Above each door of a built-in oven a cooling duct opens to the front. This part closes it, lets the air in and gives the door latch its front fixing. Datum: the cavity's middle (x, z) and the front frame's face.

- The frame ends at z = 285 and is open above z = 255 between x = ±322. Fixing points at (±339.5, 276) have dimples 1 mm deep.
- A shelf's front edge is 10 behind the face, at z = 300.
- The shut door is 9 in front, with its top at z = 287. Its outlet slots, 10 high at z = 274, are centred at x = ±84.5 (61 long), ±169.5 and ±262.5 (87 long).
- The latch is fixed at (±41.5, 270.5), 1 behind the face. Its hook, 3 thick at z = 265 to 268, has a barbed end that must enter between x = -3 and 14; in use the hook swings within that width. A 5 x 10 plunger passes at (-27, 266.5).
- Room air must also enter above the door.
- Steam and warmth; visible when the door is open. 40,000 a year.

One folded strip of 1 mm DC01 spans the frame and steps back 10 mm at the top to meet the shelf's edge. It is dimpled, blanked, folded and enamelled to match the frame.

- **Door air:** six slots repeat the door's positions and lengths, but are 15 high against 10, so a door that sits slightly high or low is not throttled.
- **Room air:** the stepped-back face stands above the door's top edge. Five slots 3 mm high there draw air even with the door shut.
- **Latch:** a 22 x 6 slot lets the hook through and leaves it room to swing. A 6 x 11 hole passes the plunger with 0.5 mm a side.
- **Screws:** all four sit in dimples 1 mm deep. The outer two nest in the frame's, which locates the strip; the inner two reach back to the latch.

The part in FreeCAD (millimetres):

```python
"""Vent strip."""

import FreeCAD as App
import Part
from FreeCAD import Vector

T = 1  # all sheet
LARGE = 4.2  # tapping screws
CLEAR = {LARGE: 4.8}
INNER = 353  # half the width between the sides
STRIP_LOW, STRIP_TOP, DECK_Z = 252.5, 287, 300
STRIP_SLOTS, STRIP_SLOT_Z = [(84.5, 61), (169.5, 87), (262.5, 87)], 272.5  # middle, length
CORNER_X = 339.5
CORNER_Z = 276
CORNER_SCREWS, SINK_D, SINK_H = [(-CORNER_X, CORNER_Z), (CORNER_X, CORNER_Z)], 9, 1  # the strip's screws sit in dimples, which nest in the frame's
LATCH_SCREWS = [(-41.5, 270.5), (41.5, 270.5)]
HOOK_SLOT_X = 8
HOOK_SLOT_Z = 266.5
PLUNGER_X = -27
REAR = Vector(0, 1, 0)


def sinks(body, front, points, hole):
    """Dimples for screw heads in an upright sheet."""

    def cone(x, y, z):
        return Part.makeCone(SINK_D / 2 + SINK_H, SINK_D / 2, SINK_H, Vector(x, y, z), REAR)

    for x, z in points:
        body = body.fuse(cone(x, front + T, z)).cut(cone(x, front, z))
    holes = [Part.makeCylinder(hole / 2, SINK_H + T, Vector(x, front, z), REAR) for x, z in points]
    return body.cut(holes)


def slot(x, y, z, length, width):
    """Cutter for a round-ended slot along X, from y - T to y."""
    r = width / 2
    a = length / 2 - r
    low_left, low_right = Vector(x - a, y, z - r), Vector(x + a, y, z - r)
    top_left, top_right = Vector(x - a, y, z + r), Vector(x + a, y, z + r)
    outline = [
        Part.LineSegment(low_left, low_right),
        Part.Arc(low_right, Vector(x + a + r, y, z), top_right),
        Part.LineSegment(top_right, top_left),
        Part.Arc(top_left, Vector(x - a - r, y, z), low_left),
    ]
    wire = Part.Wire([curve.toShape() for curve in outline])
    return Part.Face(wire).extrude(REAR * -T)


# Bent sheet, with inside radius T
profile = [
    (-T, STRIP_LOW),
    (0, STRIP_LOW),
    (0, STRIP_TOP - T),
    (10, STRIP_TOP - T),
    (10, DECK_Z),
    (10 - T, DECK_Z),
    (10 - T, STRIP_TOP),
    (-T, STRIP_TOP),
    (-T, STRIP_LOW),
]
wire = Part.makePolygon([Vector(1 - INNER, y, z) for y, z in profile])
strip = Part.Face(wire).extrude(Vector(2 * (INNER - 1), 0, 0))
for radius, corners in (
    (T, [(0, STRIP_TOP - T), (10 - T, STRIP_TOP)]),
    (2 * T, [(-T, STRIP_TOP), (10, STRIP_TOP - T)]),
):
    middles = [Vector(0, y, z) for y, z in corners]
    bends = [e for e in strip.Edges if any((e.CenterOfMass - m).Length < 1e-4 for m in middles)]
    strip = strip.makeFillet(radius, bends)
strip = strip.fuse(
    Part.makeBox(2 * 358, T, STRIP_TOP - 3 - STRIP_LOW, Vector(-358, -T, STRIP_LOW))
).removeSplitter()
strip = sinks(strip, -T, CORNER_SCREWS + LATCH_SCREWS, CLEAR[LARGE])

# Openings in the upright sheet
openings = [slot(x, 0, 279, 34, 6) for x in (-19, 19)]
for x, w, h in ((HOOK_SLOT_X, 22, 6), (PLUNGER_X, 6, 11)):
    opening = Part.makeBox(w, T, h, Vector(x - w / 2, -T, HOOK_SLOT_Z - h / 2))
    corners = [e for e in opening.Edges if abs(e.tangentAt(e.FirstParameter).y) > 0.9]
    openings.append(opening.makeFillet(1, corners))
for x, length in STRIP_SLOTS:
    openings += [slot(-x, 0, STRIP_SLOT_Z, length, 15), slot(x, 0, STRIP_SLOT_Z, length, 15)]
strip = strip.cut(openings)

# Slots in the upper flange
flange_slots = [slot(x, 10, 293, 28, 3) for x in (-51, -19, 19, 51)]
flange_slots.append(slot(-234, 10, 293, 44, 3))
strip = strip.cut(flange_slots)

result = strip.removeSplitter()
Part.show(result)
```
